Each of the two finger drives in a robot hand has an upright screw that lifts a nut; 4,000 screws a year. Heights are from the lower face of the plate that carries it.

- Gear: -3.45 to -0.75, with a D bore of 3.03 mm whose flat is 1.115 mm from the axis.
- Ball bearing: 3 mm bore, inner ring from -0.2 to 2.8.
- Bronze bush: 3.03 mm bore, 3 to 6.
- Thrust bearing: 3 mm bore, 8 mm outside, top face at 9.5.
- Nut: M3 x 0.5, 4 mm high. It works between 11.8 and 29.3, and can be driven down to 10.7 against a soft ring of 5.8 mm bore.
- Above: a tube of 3.2 mm bore rides on the nut, and its closed end comes down to 30.5.

The nut presses down with 87 N, at 22 N mm and up to 3,800 rpm. The screw must not lift out of its bearings.

All the thrust goes down into one bearing, so the screw needs a shoulder. A collar of 5 x 1 mm stands on the thrust bearing and ends at 10.5, just under the nut's lowest place and inside the soft ring.

Stainless 304 wire suits this: the collar is upset and the thread rolled, which wastes no metal and leaves smooth flanks for the nut. The journal below is ground to 3 mm.

The thread runs from 11.1 to 30, past both ends of the nut's working travel. Its run-out groove is 2.3 mm thick, the weakest place under thrust: 87 N / 4.15 mm² = 21 MPa.

Under the ball bearing a 1.9 mm groove takes a clip, which keeps the screw from lifting. The lower end has a flat 1.1 mm from the axis that turns the gear. A small undercut below the collar lets the thrust bearing seat squarely.

The part in CadQuery (millimetres):

```python
"""Lead screw. Its collar stands on a thrust bearing; a clip under the lower bearing keeps it in. The plate's lower face lies at z = 27."""

import cadquery as cq

BUSH_FLANGE = (6, 0.5)
BEARING_FLANGE_T = 0.8
THRUST_H = 3.5
UNDERCUT = 0.1
PLATE_Z = 27
PLATE_T = 5.5
SPUR_W = 2.4
SPUR_HUB = 0.3
SHAFT_FLAT = 1.1
SCREW_D = 3
SCREW_TOP = 57
COLLAR_D = 5
COLLAR_T = 1
RUN_OUT_D = 2.3
BEARING_SUNK = 0.6

END_PLAY = 0.05
CLIP_GROOVE = {1.5: 0.5, 1.9: 0.6}
SCREW_GROOVE_TOP = PLATE_Z + BEARING_SUNK - BEARING_FLANGE_T + END_PLAY
GEAR_TOP = SCREW_GROOVE_TOP - CLIP_GROOVE[1.9]
GEAR_LOW = GEAR_TOP - SPUR_HUB - SPUR_W
THRUST_Z = PLATE_Z + PLATE_T + BUSH_FLANGE[1]
COLLAR_Z = THRUST_Z + THRUST_H
SCREW_THREAD_LOW = COLLAR_Z + COLLAR_T + CLIP_GROOVE[1.9]
SCREW_GROOVES = [(0.95, SCREW_GROOVE_TOP), (SCREW_D / 2 - UNDERCUT, COLLAR_Z), (RUN_OUT_D / 2, SCREW_THREAD_LOW)]  # radius and upper edge: clip, undercut, run-out

r, collar = SCREW_D / 2, COLLAR_D / 2
screw = (
    cq.Workplane("XZ")
    .polyline([
        (0, GEAR_LOW),
        (r - 0.3, GEAR_LOW),
        (r, GEAR_LOW + 0.3),
        (r, COLLAR_Z),
        (collar, COLLAR_Z),
        (collar, COLLAR_Z + COLLAR_T),
        (r, COLLAR_Z + COLLAR_T),
        (r, SCREW_TOP - 0.35),
        (r - 0.35, SCREW_TOP),
        (0, SCREW_TOP),
    ])
    .close()
    .revolve(360, (0, 0, 0), (0, 1, 0))
)
for bottom, top in SCREW_GROOVES:
    screw = screw.cut(
        cq.Workplane("XY", origin=(0, 0, top - CLIP_GROOVE[1.9]))
        .circle(collar)
        .circle(bottom)
        .extrude(CLIP_GROOVE[1.9])
    )
screw = screw.cut(
    cq.Workplane("XY", origin=(SHAFT_FLAT, -2, GEAR_LOW))
    .box(2 - SHAFT_FLAT, 4, GEAR_TOP - GEAR_LOW + 0.1, centered=False)
)

result = screw
```
